Each rotor of our toy quadcopter is driven through one spur stage. Please design the large wheel. The pinion has 11 teeth, module 0.3, 20° pressure angle, a profile shift of +0.3 and PA6 as its material. It is 3 mm wide, and its underside is z = 0. The centres are 10.09 mm apart, of which 0.04 mm is play, and the ratio must be close to 5.

The wheel goes on a knurled steel shaft, 1.6 +0.05/0 mm, which fills z -0.3 to 2.7. It turns in a well 18.7 mm across, open below. A bronze bush, 4.6 mm across, faces it at z 3.2. The propeller's lift of 0.5 N pulls the wheel against that bush all through the flight.

Torque is 5.5 mN·m at 5,500 rpm and 8.2 mN·m at worst. There is no grease, and dust gets in. We need 400,000 a year and they should run quietly.

The centres less their play are 10.05 mm, so the teeth number 2 × 10.05 / 0.3 - 11 = 56, a ratio of 5.09. The wheel takes a shift of -0.3 to match the pinion. It is 17.2 mm over the tips, about 0.7 mm clear of the well.

Running dry against PA6 and bronze calls for acetal, which slides well on both. The worst tooth force is 8.2 / 8.4 = 1 N. On teeth 2.2 mm wide that is only a few MPa, so moulded teeth are strong enough.

The web is 1 mm thick, with four 3 mm holes. The hub rises to z 3.0, which leaves 0.2 mm of end play, and its end face takes the lift on the bush. The 1.54 mm bore is pressed on the knurl, so the torque does not rely on friction alone. All teeth are eroded into one piece of the mould, which keeps them true to the bore.

CAD program (CadQuery, mm):

```python
"""Main gear. Its underside lies on z = 0 here, which is z 0.2 in the brief; the hub points up."""

import math
import cadquery as cq

MODULE = 0.3
GEAR_TEETH = 56
SHIFT = 0.3
BACKLASH = 0.06
PRESSURE_ANGLE = 20
GEAR_FACE = 2.2
GEAR_WEB = 1.0
GEAR_RIM_D = 14
GEAR_HUB_D = 3.6
GEAR_HUB_H = 2.8
GEAR_HOLE_D, GEAR_HOLE_R = 3, 4.4
PRESS = 0.06
KNURL_D = 1.6


def gear_outline(teeth, shift):
    """Involute teeth, the first one on +x."""
    pressure = math.radians(PRESSURE_ANGLE)
    pitch = MODULE * teeth / 2
    base, root, tip = pitch * math.cos(pressure), pitch - MODULE * (1.25 - shift), pitch + MODULE * (1 + shift)
    half_tooth = (MODULE * (math.pi / 2 + 2 * shift * math.tan(pressure)) - BACKLASH / 2) / (2 * pitch)

    def flank(radius, tooth, way):
        roll = math.acos(min(base / radius, 1))
        angle = 2 * math.pi * tooth / teeth + way * (half_tooth + math.tan(pressure) - pressure - math.tan(roll) + roll)
        return radius * math.cos(angle), radius * math.sin(angle)

    middle = (root + tip) / 2
    outline = cq.Workplane("XY").moveTo(*flank(root, 0, -1))
    for tooth in range(teeth):
        if tooth > 0:
            outline = outline.lineTo(*flank(root, tooth, -1))
        outline = (
            outline.threePointArc(flank(middle, tooth, -1), flank(tip, tooth, -1))
            .lineTo(*flank(tip, tooth, 1))
            .threePointArc(flank(middle, tooth, 1), flank(root, tooth, 1))
        )
    return outline.close()


recess = (
    cq.Workplane(cq.Plane(origin=(0, 0, GEAR_FACE), xDir=(1, 0, 0), normal=(0, 0, -1)))
    .circle(GEAR_RIM_D / 2)
    .extrude(GEAR_FACE - GEAR_WEB, taper=5)
)
hub = (
    cq.Workplane("XY", origin=(0, 0, GEAR_WEB))
    .circle(GEAR_HUB_D / 2)
    .extrude(GEAR_HUB_H - GEAR_WEB, taper=3)
)
top = cq.Workplane("XY", origin=(0, 0, GEAR_HUB_H))

result = (
    gear_outline(GEAR_TEETH, -SHIFT)
    .extrude(GEAR_FACE)
    .cut(recess)
    .union(hub)
    .copyWorkplane(top)
    .polarArray(GEAR_HOLE_R, 0, 360, 4)
    .hole(GEAR_HOLE_D)
    .copyWorkplane(top)
    .pushPoints([(0, 0)])
    .hole(KNURL_D - PRESS)
)
```
